- Fixed half of the clamp that holds a welding torch on a robot's bracket.
- Datum: the torch's axis, at the middle of the clamp's height.
- Torch: in a slit plastic sleeve, Ø34 outside and 47 long. Its shank has a keyway 4 wide, at mid height, facing the bracket. The torch must always return to the same angle, and it carries welding voltage.
- Bracket: a flat end 29 mm from the axis, 30 wide; two M5 threads 14 above and below the middle; two Ø4 pins 9 to each side, standing out 4.
- The loose half closes from the far side with four M4 screws, 40 apart across and 26 along the torch.
- 250 N sideways, 24 mm beyond the axis.
- Spatter; torches are changed often. 600 a year.

The saddle stays on the bracket when the torch is changed, so it holds everything that sets the torch's place. It is milled from 6061 bar and anodised.

The half bore is Ø34 and stops 0.5 mm short of the torch's axis, so the clamp closes on the sleeve before the halves meet. The block is 47 mm high to support the whole sleeve. It is 52 mm wide at the clamp screws and narrows to 28 mm at the bracket.

Two M5 screws sit in the floor of the bore, with their heads sunk below the sleeve. The shove gives 250 N × 53 mm = 13 N m at the bracket. Over the 14 mm to the saddle's edge that is about 0.5 kN a screw, against 6.4 kN of preload.

One pin enters a reamed hole, the other a slot, so both fit without forcing. A reamed Ø4 hole in the bore takes a ceramic pin for the torch's keyway. It sets the angle and conducts nothing.

The part in CadQuery (millimetres):

```python
"""Clamp saddle."""

import cadquery as cq

LEAD_IN = 0.5
REAM_STOCK = 0.2
REAM_RUN_OUT = 0.6
PITCH = {2: 0.4, 2.5: 0.45, 3: 0.5, 4: 0.7, 5: 0.8, 6: 1, 8: 1.25, 9: 0.75, 12: 0.75, 14: 1, 16: 1}  # fine from M9 on
CLEAR = {2: 2.4, 2.5: 2.9, 3: 3.4, 4: 4.5, 5: 5.5, 6: 6.6, 8: 9}
COUNTERBORE = {2: 4.2, 3: 6.2, 4: 7.8, 5: 9.5, 6: 11, 8: 14}
BRACKET_W = 30
CLAMP_H = 47
CLAMP_W = 52
CLAMP_BORE = 34
CLAMP_GAP = 1
SADDLE_L = 29
CLAMP_SCREWS = (40, 26)
TORCH_KEY = (4, 12)
TORCH_KEY_SEAT = 7

DOWEL_SLOT, DOWEL_SLOT_DEPTH = (5, 4.02), 4.5  # the second dowel of a pair enters a slot, which takes up the error in their distance
SADDLE_SCREWS, SADDLE_PINS = [(0, -14), (0, 14)], [(-9, 0), (9, 0)]

CLAMP_SPOTS = [(y * CLAMP_SCREWS[0] / 2, z * CLAMP_SCREWS[1] / 2) for y in (-1, 1) for z in (-1, 1)]
SADDLE_SIDE = [(-CLAMP_GAP / 2, CLAMP_W / 2), (-7, CLAMP_W / 2), (-SADDLE_L, BRACKET_W / 2 - 1)]

bore_face = cq.Workplane("YZ", origin=(1 - CLAMP_BORE / 2, 0, 0))
gap_face = cq.Workplane("YZ", origin=(-CLAMP_GAP / 2, 0, 0))
back_face = cq.Workplane(cq.Plane(origin=(-SADDLE_L, 0, 0), xDir=(0, 1, 0), normal=(-1, 0, 0)))

# a clamp half seen along the torch, from one side of its outline
part = (
    cq.Workplane("XY")
    .polyline(SADDLE_SIDE + [(x, -y) for x, y in reversed(SADDLE_SIDE)])
    .close()
    .extrude(CLAMP_H / 2, both=True)
    .cut(cq.Workplane("XY").circle(CLAMP_BORE / 2).extrude(CLAMP_H / 2, both=True))
    .faces("|Z")
    .edges()
    .chamfer(LEAD_IN)
)

# screws and torch key
part = (
    part.copyWorkplane(bore_face)
    .pushPoints(SADDLE_SCREWS)
    .cboreHole(CLEAR[5], COUNTERBORE[5], 7, SADDLE_L - CLAMP_BORE / 2 + 1)
    .pushPoints([(0, 0)])
    .hole(TORCH_KEY[0], TORCH_KEY_SEAT + 1)
    .pushPoints([(0, 0)])
    .hole(TORCH_KEY[0] - REAM_STOCK, TORCH_KEY_SEAT + 1 + REAM_RUN_OUT)
)

# clamp screws: the core hole runs two pitches past the thread
part = (
    part.copyWorkplane(gap_face)
    .pushPoints(CLAMP_SPOTS)
    .hole(4, 8.5)
    .pushPoints(CLAMP_SPOTS)
    .hole(4 - PITCH[4], 8.5 + 2 * PITCH[4])
)

# dowels
part = (
    part.copyWorkplane(back_face)
    .pushPoints(SADDLE_PINS[:1])
    .hole(4, 4.5)
    .pushPoints(SADDLE_PINS[:1])
    .hole(4 - REAM_STOCK, 4.5 + REAM_RUN_OUT)
    .pushPoints(SADDLE_PINS[1:])
    .slot2D(*DOWEL_SLOT)
    .cutBlind(-DOWEL_SLOT_DEPTH)
)

result = part
```
